This flange closes a chamber port and carries a pedestal lift. Datum: lift axis, chamber-side face z = 0.

- Port: DN250 CF, 305 mm outside, 32 M8 bolts on 284 mm, knife edge 266.7, gasket recess 273.3.
- Bellows end, from the air side: 98.94 mm round, 16 mm high to its weld, six M4 threads on 78 mm in its lower face. A 92 mm O-ring of 2.5 mm cord lies round a 1.9 mm spigot on that face.
- A 60 mm shaft moves through the middle. A loose 70 mm bush inside the bellows end must not fall out.
- Two tower feet on the air face: M8 bolts at x = −90, −50, −10, 30 and y = ±80; 6 mm dowels at x = −70 and 10, y = −80.

Loads are one atmosphere and 1,200 N along the axis; the flange reaches 80 °C. Our boring bars cannot reach behind a rim. 300 a year.

High vacuum and a knife edge that must bite copper call for stainless; 304 is turned to 305 × 25 mm. No rim hangs over the sealing flank: it faces the open chamber side, where an ordinary lathe tool reaches it. Recess, flank and knife edge are therefore turned in one setting, with the tool marks running round, and are not lapped, which would blunt the edge.

A 99 mm well, 17 mm deep, takes the bellows end and leaves its weld 1 mm below the face, out of harm's way. The O-ring is squeezed from 2.5 to 1.9 mm, or 24%. The 65 mm throat clears the shaft by 2.5 mm all round and holds the 70 mm bush in. The six screw holes lie inside the O-ring, on the vacuum side, so they need no seals.

The M8 holes for the feet are drilled 17 mm deep and stay blind. With the chamber face relieved by 1.4 mm, 6.6 mm of metal remains under them. Two opposed grooves, 1.5 mm wide, lead from the gasket recess to the rim for leak checking with helium.

CAD program (CadQuery, mm):

```python
"""Base flange."""

import math
import cadquery as cq

LEAD_IN = 0.5
KNIFE_DEPTH, KNIFE_ANGLE, KNIFE_RELIEF, KNIFE_FLANK = 0.7, 20, 1.4, 1.2
CF_HOLE, RIM_CHAMFER = 8.4, 1
LEAK_GROOVE_W, LEAK_GROOVE_DEPTH = 1.5, 2.5
BASE_D, BASE_T, BASE_PCD, BASE_BOLTS = 305, 25, 284, 32
BASE_RECESS_D = 273.3
BASE_KNIFE_D = 266.7
WELL_D = 99
WELL_DEPTH, THROAT = 17, 65
LEAK_GROOVE_ANGLE = 90 + 180 / BASE_BOLTS
BELLOWS_PCD = 78
BELLOWS_SCREWS = 6
FOOT_BOLT_X = -90
FOOT_BOLT_Y = 80
FOOT_BOLT_PITCH = 40
FOOT_BOLTS = 4

foot_bolts = [(FOOT_BOLT_X + k * FOOT_BOLT_PITCH, side * FOOT_BOLT_Y) for side in (-1, 1) for k in range(FOOT_BOLTS)]
# only for the foot at y = -80, which has a hole and a slot for them; the tower itself places the other foot
foot_dowels = [(FOOT_BOLT_X + k * FOOT_BOLT_PITCH, -FOOT_BOLT_Y) for k in (0.5, 2.5)]

rim, recess = BASE_D / 2, BASE_RECESS_D / 2
knife, well, throat = BASE_KNIFE_D / 2, WELL_D / 2, THROAT / 2
floor = KNIFE_DEPTH + KNIFE_FLANK * math.tan(math.radians(KNIFE_ANGLE))
web_top = BASE_T - WELL_DEPTH

# The closed half section as (radius, height) points, with its chamfers cut.
half_section = [
    (rim - RIM_CHAMFER, 0),
    (rim, RIM_CHAMFER),
    (rim, BASE_T - RIM_CHAMFER),
    (rim - RIM_CHAMFER, BASE_T),
    (well + LEAD_IN, BASE_T),
    (well, BASE_T - LEAD_IN),
    (well, web_top),
    (throat + LEAD_IN, web_top),
    (throat, web_top - LEAD_IN),
    (throat, KNIFE_RELIEF + LEAD_IN),
    (throat + LEAD_IN, KNIFE_RELIEF),
    # A CF sealing face, out to the rim's land
    (knife, KNIFE_RELIEF),
    (knife, KNIFE_DEPTH),
    (knife + KNIFE_FLANK, floor),
    (recess, floor),
    (recess, 0),
]

# two opposed leak-check grooves
leak_grooves = (
    cq.Workplane("XY")
    .polarArray((rim + recess) / 2, LEAK_GROOVE_ANGLE, 360, 2)
    .slot2D(rim - recess + LEAK_GROOVE_W, LEAK_GROOVE_W)
    .extrude(LEAK_GROOVE_DEPTH)
)

result = (
    cq.Workplane("XZ")
    .polyline(half_section)
    .close()
    .revolve(360, (0, 0, 0), (0, 1, 0))
    .cut(leak_grooves)
    .faces(">Z")
    .workplane(origin=(0, 0, 0))
    # chamber bolts
    .polarArray(BASE_PCD / 2, 0, 360, BASE_BOLTS)
    .cskHole(CF_HOLE, 10, 90)
    # foot bolts: M8, drilled and tapped
    .pushPoints(foot_bolts)
    .hole(6.8, 17)
    .pushPoints(foot_bolts)
    .cskHole(8, 8.6, 90, 14.5)
    # foot dowels: drilled and reamed
    .pushPoints(foot_dowels)
    .hole(5.8, 9)
    .pushPoints(foot_dowels)
    .cskHole(5.99, 6.8, 90, 8)
    # bellows screws
    .polarArray(BELLOWS_PCD / 2, 0, 360, BELLOWS_SCREWS)
    .hole(4.5)
)
```
